- Joins a motor to the end of a linear module and holds the screw's thrust bearings.
- Datum: rail end face x = 0, motor side negative; y from the centre; z from the bench.
- Rail: M3 threads at y ±26, z 4.5 and 17. Dowels of 3 mm at y ±26, z 10.75, 4 proud. The bracket must shift slightly to follow the screw.
- Bearing pair 22 x 14, axis z 23, front face at x = -1. Its retainer takes M3 screws at ±9.5/10.5 and ±12.5/30.
- Shaft: collar 11.5 to x = -18, lock nut 14 to -23.5, 6 mm tip at -33.5. A coupling up to 25 mm goes on it.
- Motor face at x = -58.5: pilot 28 H8; M4 at 45° and M3 at 30° from the level, on a 40 mm circle.
- Cover on top at z 44.5: M3 at x = -6.5, y ±12.
- Thrust 1,070 N away from the rail.
- 1,200 a year, dry rooms.

Two walls do the work here: one for the bearings, one for the motor. I mill both from one aluminium bar, so bearing seat and pilot stay in line, and anodise it black, all but the motor face.

The bearing wall is 17.5 thick. A 22 mm seat, 15 deep, leaves a 2.5 mm lip behind the pair, and its 14 mm hole passes the collar. The motor wall is 9.5, enough for threads 6 deep.

Between them lies a pocket 31.5 long, open to the top. Its floor at z 10 leaves 13 mm under the axis, so a 25 mm coupling clears it by 0.5.

Side windows make room for the rail screws, which clamp a flange 12.5 thick. Holes of 4.2 in the motor face let a key reach them. The dowel holes are 3.3, which gives 0.15 of float each way. The underside stands 0.5 above the bench, so it never lifts the rail.

The model, in CadQuery:

```python
"""Motor bracket."""

from math import cos, radians, sin, tan
import cadquery as cq

PITCH = {2.5: 0.45, 3: 0.5, 4: 0.7, 5: 0.8}
CLEARANCE = {2.5: 2.9, 3: 3.4, 4: 4.5, 5: 5.5}
drill_point = 118
mouth = 0.4  # chamfer at the mouth of tapped holes and seats
edge_break = 0.3
rail_length = 300
foot_chamfer = 1
end_screw_y, end_screw_z = 26, (4.5, 17)
end_screws = [(s * end_screw_y, z) for s in (-1, 1) for z in end_screw_z]
dowel_proud = 4
dowel_slip = 3.3  # the bracket floats 0.15 each way on them, to follow the screw
dowels = [(s * end_screw_y, sum(end_screw_z) / 2) for s in (-1, 1)]
axis_z = 23
thrust_od = 22
thrust_width = 7
thrust_face_x = -1
thrust_back_x = thrust_face_x - 2 * thrust_width
retainer_screws = [(s * y, z) for s in (-1, 1) for y, z in ((9.5, 10.5), (12.5, 30))]  # (y, z) of the bearing retainer's M3 threads
retainer_thread_depth = 8
housing_width, housing_bottom, housing_top = 59.5, 0.5, 44.5
housing_chamfer = 2.5
bracket_length = 58.5
bearing_wall, motor_wall, bracket_flange = 17.5, 9.5, 12.5
window_width, window_corner, window_chamfer = 41, 3.5, 0.7
bracket_floor_z, bracket_floor_width = 10, 39
side_window_top = 34.5
shaft_hole_d = 14
pilot_d, pilot_depth = 28, 10  # 28 H8 for the motor flange
motor_circle, motor_thread_depth = 40, 6  # 4 x M4 and 4 x M3 on PCD 40
motor_patterns = ((4, 45), (3, 30))  # thread, and angle from the level
key_hole_d = 4.2
plate_thickness = 11
cover_length = 321
cover_hole_inset, cover_hole_rows, cover_thread_depth = 3.5, 24, 6
cover_hole_x = [rail_length + plate_thickness - cover_length + cover_hole_inset, rail_length + plate_thickness - cover_hole_inset]


def mirrored(points):
    """A whole outline from its right half."""
    return points + [(-u, v) for u, v in reversed(points) if u]


def on_circle(d, angle):
    """Four places (y, z) round the screw, at this angle above and below the level."""
    return [(s * d / 2 * cos(radians(angle)), axis_z + t * d / 2 * sin(radians(angle))) for s in (-1, 1) for t in (-1, 1)]


def turned(profile):
    """A solid of revolution about z from points (r, z)."""
    return cq.Workplane("XZ").polyline(profile).close().revolve(360, (0, 0, 0), (0, 1, 0)).val()


def point_length(d):
    return d / 2 / tan(radians(drill_point / 2))


def drilled_depth(d, depth):
    """The tap drill goes two pitches deeper than the thread."""
    return depth + 2 * PITCH[d]


def tapped_hole(d, depth):
    """Cutter for a blind thread under z = 0."""
    core, bottom = d - PITCH[d], drilled_depth(d, depth)
    return turned([(0, 0), (d / 2 + mouth, 0), (d / 2, -mouth), (d / 2, -depth), (core / 2, -depth), (core / 2, -bottom), (0, -bottom - point_length(core))])


def plain_hole(d, depth):
    """Cutter for a blind drilled hole under z = 0."""
    r = d / 2
    return turned([(0, 0), (r + edge_break, 0), (r, -edge_break), (r, -depth), (0, -depth - point_length(d))])


def bored_hole(d, depth, lead_in=mouth):
    """Cutter for a plain hole with a chamfered mouth under z = 0."""
    return turned([(0, 0), (d / 2 + lead_in, 0), (d / 2, -lead_in), (d / 2, -depth), (0, -depth)])


def placed(cutter, face, places):
    """The cutter at each of these places on a face."""
    return face.pushPoints(places).eachpoint(lambda loc: cutter.moved(loc), True)


housing_outline = mirrored([
    (housing_width / 2 - foot_chamfer, housing_bottom), (housing_width / 2, housing_bottom + foot_chamfer),
    (housing_width / 2, housing_top - housing_chamfer), (housing_width / 2 - housing_chamfer, housing_top)])
window_x = (motor_wall - bracket_length, -bearing_wall)


def make_motor_bracket():
    """x = 0 is its face on the rail."""
    face_x = -bracket_length
    rail_face = cq.Workplane("YZ")
    motor_face = cq.Workplane(cq.Plane(origin=(face_x, 0, 0), xDir=(0, -1, 0), normal=(-1, 0, 0)))
    top_face = cq.Workplane("XY", origin=(0, 0, housing_top))

    bracket = (
        cq.Workplane("YZ").polyline(housing_outline).close().extrude(-bracket_length)
        .faces("<X").edges().chamfer(window_chamfer)
        .faces(">X").edges().chamfer(edge_break)
    )
    # Coupling pocket, open to the top
    pocket = (
        cq.Workplane("XY", origin=(sum(window_x) / 2, 0, bracket_floor_z))
        .rect(window_x[1] - window_x[0], window_width)
        .extrude(housing_top)
        .edges("|Z").fillet(window_corner)
    )
    pocket_rim = cq.selectors.BoxSelector(
        (window_x[0] - 1, -window_width / 2 - 1, housing_top - 1),
        (window_x[1] + 1, window_width / 2 + 1, housing_top + 1))
    bracket = bracket.cut(pocket).faces(">Z").edges(pocket_rim).chamfer(window_chamfer)
    # Side windows, open to the bottom
    for s in (-1, 1):
        side_window = (
            cq.Workplane("XZ", origin=((window_x[0] - bracket_flange) / 2, -s * bracket_floor_width / 2, 0))
            .rect(-bracket_flange - window_x[0], 2 * side_window_top)
            .extrude(s * housing_width)
            .edges("|Y").fillet(window_corner)
        )
        bracket = bracket.cut(side_window)
    # Rail side: bearing seat, retainer, screws and dowels
    bracket = (
        bracket
        .cut(placed(bored_hole(thrust_od, -thrust_back_x), rail_face, [(0, axis_z)]))
        .cut(rail_face.center(0, axis_z).circle(shaft_hole_d / 2).extrude(-bearing_wall))
        .cut(placed(tapped_hole(3, retainer_thread_depth), rail_face, retainer_screws))
        .copyWorkplane(cq.Workplane("YZ"))
        .pushPoints(end_screws).hole(CLEARANCE[3], bracket_flange)
        .cut(placed(plain_hole(dowel_slip, dowel_proud + 1), rail_face, dowels))
    )
    # Motor face: pilot, two bolt patterns, and key holes in line with the screws
    bracket = bracket.cut(placed(bored_hole(pilot_d, pilot_depth), motor_face, [(0, axis_z)]))
    for d, angle in motor_patterns:
        bracket = bracket.cut(placed(tapped_hole(d, motor_thread_depth), motor_face, on_circle(motor_circle, angle)))
    bracket = bracket.cut(placed(bored_hole(key_hole_d, motor_wall, edge_break), motor_face, end_screws))
    cover_holes = [(cover_hole_x[0], s * cover_hole_rows / 2) for s in (-1, 1)]
    return bracket.cut(placed(tapped_hole(3, cover_thread_depth), top_face, cover_holes))


result = make_motor_bracket()
```
